- Surrounds a pool robot's axial impeller, lets water in below it, and keeps a 12 mm test finger out from both sides.
- Datum: impeller axis; z up from the floor, x rearward, y right, in mm.
- Impeller: 68 diameter, z = 153 to 169; pumps upward at 2,800 rpm, about 14 m³/h. Its screw head ends at z = 169.4.
- Sealed box below: lid face z = 137. Four bosses to z = 150 at (-23, ±54) and (21, ±54) take 3.5 mm screws. Four more, 7.4 diameter, also to z = 150, stand 35.5 from the axis at 45 degrees.
- Hood above: sits on this piece at z = 173.5; outline x = -39 to 52, y = ±47. Its roof is at z = 178.5 where lowest over the throat.
- Filter basket from x = 55.
- Pool water. 60,000 a year.

The shroud works in filtered pool water under small loads, so plain PP, injection moulded, is enough.

The throat is 70 mm and leaves 1 mm round the blades; its lower edge flares to lead the water in. Below it, 36 bars hang to a ring at z = 139, 9 degrees apart. Their gaps are about 4 mm, and they are left out only where the four near bosses stand and close the way themselves. Water enters between them over the full 14 mm under the throat.

Above the impeller, eleven vanes 2 mm thick on a 6 mm pitch leave about 4 mm, also beside the throat's wall. They take swirl out of the jet, and end at z = 177.5, 1 mm under the hood's roof.

The test finger sets these gaps. Its tip is a wedge about 4 mm thick at the end, which would slip some 20 mm into gaps of 9 mm, and the impeller turns 2 mm below the vanes; between the bars it would come in nearly as far, close under the blades. Into 4 mm it enters only 2 to 3 mm from above, where the impeller lies 177.5 - 169 = 8.5 mm below the vanes' tops, and it ends some 2 mm past the bars, short of the blades.

The vanes mustn't be spread either. The wedge grows by 5 mm in 20, so a push of 5 N spreads them with up to 5 x 20 / 5 = 20 N. Two ribs, flush with the flange and 12 mm before and behind the axis, leave spans of 22 mm, which give under 0.5 mm each: the tip then enters about 6 mm, still short of the 8.5. Beside the throat's wall it starts lower, from the flange, 173.5 - 169 = 4.5 mm above the impeller; but there only one vane gives, and it enters about 2 + 0.5 x 20 / 5 = 4 mm. With one rib across the middle, a wet finger could reach the impeller.

Below the throat the bars are under 2 mm thick, and a light push would wedge them apart if they hung free. So a flat PP ring, 1.5 mm thick, is hot-plate welded under their ends, 0.5 mm above the box. It is 85 mm across, to run on outside the four near bosses, for which it is notched. It is moulded by itself, since in one piece with the bars it would trap the steel that forms their gaps.

The closer guards cost some flow: the water passes the bars at about 1.9 m/s and the vanes at 1.6, where gaps of 9 mm would give 1.6 and 1.2. That takes up to about 1 kPa more from the pump; what is left of the 14 m³/h is still to be measured.

A 2.5 mm flange at z = 171 carries the hood. Four hollow legs stand on the box's bosses, so one set of long screws can hold shroud and hood together.

The model, in build123d:

```python
"""Pump shroud. Here the impeller's axis stands at x = 91 (PUMP_X), not at x = 0; y and z are as in the brief."""

import math
from build123d import *

CUT = Mode.SUBTRACT
UP = (0, 0, 1)
SIDES = (-1, 1)  # left, right
WALL = 2.5
DRAFT = 1
FINE = 0.6  # draft of ribs, bores and deep walls
SMALL_BOSS = 7.4
SMALL_CLEAR = 3.9
DUCT_HALF = 47
DUCT_MOUTH = 141
BOX_TOP = 134
PUMP_X = 91
LID_T = 3
LID_BOSS_Z = 150
IMPELLER_D = 68
THROAT_D, THROAT_Z, SHROUD_Z, GUARD_PITCH = IMPELLER_D + 2, 153, 171, 6
HOOD_X, HOOD_R = (52, DUCT_MOUTH + 2), 14
HOOD_SCREWS = [(68, 54), (112, 54)]
PUMP_BOSSES = [(65.9, 25.1), (116.1, 25.1)]  # the box's near bosses, 35.5 from the axis


def slope(angle):
    return math.tan(math.radians(angle))


def rect(x0, x1, y0, y1):
    return [(x0, y0), (x1, y0), (x1, y1), (x0, y1)]


def centred(w, h, x=0, y=0):
    return rect(x - w / 2, x + w / 2, y - h / 2, y + h / 2)


def both(places):
    """Each place on the left and on the right."""
    return [(p[0], side * p[1], *p[2:]) for p in places for side in SIDES]


def outline(points, r=0, inset=0):
    """A closed outline, moved in by inset. Its corners are rounded to r, or to a point's third number."""
    ring = list(zip(points[-1:] + points[:-1], points, points[1:] + points[:1]))
    hand = math.copysign(1, sum(b[0] * c[1] - c[0] * b[1] for _, b, c in ring))
    corners = []
    for a, b, c in ring:
        come, go = Vector(b[0] - a[0], b[1] - a[1]).normalized(), Vector(c[0] - b[0], c[1] - b[1]).normalized()
        turn = math.atan2(come.cross(go).Z, come.dot(go))
        inward = Vector(0, 0, hand).cross(come + go).normalized()
        tip, radius = Vector(b[0], b[1]) + inward * (inset / math.cos(turn / 2)), b[2] if len(b) > 2 else r
        if radius:
            radius = max(radius - inset * math.copysign(1, hand * turn), 0.3)
            reach, sag = radius * math.tan(abs(turn) / 2), radius / math.cos(turn / 2) - radius
            corners.append((tip - come * reach, tip + (go - come).normalized() * sag, tip + go * reach))
        else:
            corners.append((tip,))
    edges = []
    for here, following in zip(corners, corners[1:] + corners[:1]):
        edges += [Edge.make_three_point_arc(*here)] if len(here) == 3 else []
        edges.append(Edge.make_line(here[-1], following[0]))
    return Wire(edges)


def block(points, z0, z1, draft=DRAFT, r=0, inset=0, on=Plane.XY):
    """An outline drawn from z0 to z1, narrowing by the draft."""
    foot = on.offset(z0) * outline(points, r, inset)
    if not draft:
        return Solid.extrude(Face(foot), on.z_dir * (z1 - z0))
    return Solid.make_loft([foot, on.offset(z1) * outline(points, r, inset + abs(z1 - z0) * slope(draft))], ruled=True)


def peg(at, d, length, draft=FINE, along=UP):
    """A round boss or core pin of diameter d at its foot."""
    foot = Plane(at, z_dir=Vector(along) * math.copysign(1, length))
    if not draft:
        return Solid.make_cylinder(d / 2, abs(length), foot)
    return Solid.make_cone(d / 2, d / 2 - abs(length) * slope(draft), abs(length), foot)


def turned(points, at=(0, 0, 0), along=UP, r=0):
    """A half section (radius, height) turned about an axis."""
    return Plane(at, z_dir=along) * Solid.revolve(Face(Plane.XZ * outline(points, r)), 360, Axis.Z)


LID_TOP = BOX_TOP + LID_T


def hood_plan():
    return rect(*HOOD_X, -DUCT_HALF, DUCT_HALF)


def hood_flange():
    with BuildSketch() as flange:
        add(Face(outline(hood_plan(), HOOD_R)))
        with Locations(*[(x, y - math.copysign(5, y)) for x, y in both(HOOD_SCREWS)]):
            SlotCenterToCenter(10, 10, rotation=90)
    return flange.sketch


r = THROAT_D / 2
with BuildPart() as shroud:
    extrude(Plane.XY.offset(SHROUD_Z) * hood_flange(), WALL, UP)
    add([peg((PUMP_X, 0, SHROUD_Z), THROAT_D + 2 * WALL + 0.4, THROAT_Z - SHROUD_Z)] + [peg((x, y, SHROUD_Z), SMALL_BOSS + 1.4, LID_BOSS_Z - SHROUD_Z) for x, y in both(HOOD_SCREWS)])
    bar = block(rect(r + 1.2, r + 3.9, -1.1, 1.1), SHROUD_Z, LID_TOP + 1.8, FINE).moved(Location((PUMP_X, 0, 0)))  # the bars keep fingers from the impeller
    add([bar.rotate(Axis((PUMP_X, 0, 0), UP), angle) for angle in range(0, 360, 9) if angle % 90 != 45])
    # A ring, welded under the bars, keeps them from being spread. The length that melts in the weld isn't drawn
    add(turned([(r + 1.2, LID_TOP + 0.5), (r + 7.5, LID_TOP + 0.5), (r + 7.5, LID_TOP + 2), (r + 1.2, LID_TOP + 2)], (PUMP_X, 0, 0)))
    add([peg((x, y, LID_TOP), SMALL_BOSS + 1.4, LID_BOSS_Z - LID_TOP, 0) for x, y in both(PUMP_BOSSES)], mode=CUT)  # the ring's notches
    add(turned([(0, THROAT_Z), (r + 1.5, THROAT_Z), (r + 0.2, THROAT_Z + 3), (r, SHROUD_Z + WALL), (0, SHROUD_Z + WALL)], (PUMP_X, 0, 0)), mode=CUT)
    for y in (GUARD_PITCH * (k - 5) for k in range(11)):  # vanes over the throat: they guard it too, and take the swirl out of the jet
        vane = centred(2 * math.sqrt(r**2 - (abs(y) - 1) ** 2) + 2, 2, PUMP_X, y)
        add([block(vane, SHROUD_Z + WALL - 0.2, z, FINE) for z in (SHROUD_Z, SHROUD_Z + 6.5)])
    add([block(centred(2, 2 * math.sqrt(r**2 - 11**2) + 2, PUMP_X + 12 * side), SHROUD_Z + WALL, SHROUD_Z, FINE) for side in SIDES])  # two ribs tie the vanes, so that a finger can't spread them
    add([peg((x, y, LID_BOSS_Z), SMALL_CLEAR, SHROUD_Z + WALL - LID_BOSS_Z, -FINE) for x, y in both(HOOD_SCREWS)], mode=CUT)

result = shroud.part
```
